The status lamp of a pool robot sits on a circuit board inside a sealed pod. Its light must reach the outside of the cover, where the owner sees it from the poolside.

Heights are from the top face of the pod's roof:

- Pod roof: 3.5 mm thick, with a 7.1 mm hole. The board lies 11 mm below the roof's top face, and nothing may hang under the roof.
- Cover: a 7.6 mm hole on the same axis. Its outer surface is about 11 mm up.
- Between roof and cover there is room for 11 mm across.

The joint with the roof must hold water out at 3 m depth, which is 29 kPa, and is never opened. The part goes in from above. Chlorinated water, sunlight, knocks from toys and fingers. One per robot, 30,000 a year.

Light has to pass through two walls, but only the lower one is sealed. So the part is a clear plug with a collar, bonded into the pod, whose stem simply stands in the cover's hole. PC is clear and tough enough for knocks, and it is injection moulded. It must be a UV-stabilised grade, because plain PC yellows and grows brittle in the sun.

The plug is 7 mm across and ends flush with the underside of the roof. The collar is 10 mm across and 1.5 mm thick and lies on the roof. It gives the adhesive a flat ring as well as the bore, and it carries the water's push inward, which is only 0.029 × 38 = 1.1 N.

The stem rises 11.4 mm, about level with the cover, and its top edge is rounded by 1 mm. Inside, a bore about 4 mm across runs up from below and stops 1.6 mm under the top. It keeps the walls near 1.5 mm, so they mould without sinks, and brings the light up close to the face.

The part in CadQuery (millimetres):

```python
"""Lamp window."""

import cadquery as cq

LAMP_D = 7
POD_WALL = 3.5

r, top = LAMP_D / 2, 11.4
window = (
    cq.Workplane("XZ")
    .polyline([
        (2, -POD_WALL),
        (r - 0.05, -POD_WALL),
        (r, 0),
        (r + 1.5, 0),
        (r + 1.45, 1.5),
        (r + 0.1, 1.5),
        (r - 0.05, top),
        (0, top),
        (0, top - 1.6),
        (1.8, top - 1.6),
    ])
    .close()
    .revolve(360, (0, 0), (0, 1))
    .faces(">Z")
    .edges()
    .fillet(1)
)

result = window
```
